- The body of a mower's petrol tank, lying lengthwise outside the frame.
- Datum: the tank's axis at mid-length; y along the machine, x outboard, z up.
- Contents: at least 8 litres, at no pressure, on slopes of 30 degrees.
- Room: 506 mm between the shelves that carry it; moving lift gear 88 inboard of the axis; a guard tube whose nearest edge is 98 above the axis and 55 inboard of it.
- Two flat end plates, 2 thick, are welded in. They carry the mounting tabs.
- Filler neck: 48 outside, square to the axis at y = 0, leaning 35 degrees outboard from upright.
- Fuel pipe: 8 outside, upright, at y = 97.
- Knocks from branches, rain, petrol inside.
- One a machine, 300 a year.

A round shell needs only one seam and has no flat sides to drum. At 160 mm outside it leaves 8 mm to the lift gear and 32 to the guard tube. At 490 long it leaves 8 mm to each shelf. With the end discs let in 4 mm, so that their welds sit behind a rim, it holds π/4 × 1.57² × 4.78 = 9.3 litres.

I choose 304 because it needs no lining against petrol and no paint outside. The 1.5 mm wall can be TIG-welded without burning through and stands a knock. The shell is laser-cut flat, rolled and closed by one weld along its underside, well away from the two openings.

The openings are 48.3 mm for the neck and 8.2 for the pipe. That slight play lets each part be set square before it is welded. Polishing comes last.

The model, in CadQuery:

```python
"""Tank shell."""

import cadquery as cq

TANK = 160
TANK_LENGTH = 490
TANK_WALL = 1.5
NECK = 48
NECK_LEAN = 35
PIPE = 8
PIPE_Y = 97

neck_hole = (
    cq.Workplane("XY")
    .circle((NECK + 0.3) / 2)
    .extrude(TANK)
    .rotate((0, 0, 0), (0, 1, 0), NECK_LEAN)
)
pipe_hole = (
    cq.Workplane("XY", origin=(0, PIPE_Y, 0))
    .circle((PIPE + 0.2) / 2)
    .extrude(TANK)
)

shell = (
    cq.Workplane("XZ")
    .circle(TANK / 2)
    .circle(TANK / 2 - TANK_WALL)
    .extrude(TANK_LENGTH / 2, both=True)
    .cut(neck_hole)
    .cut(pipe_hole)
)

result = shell
```
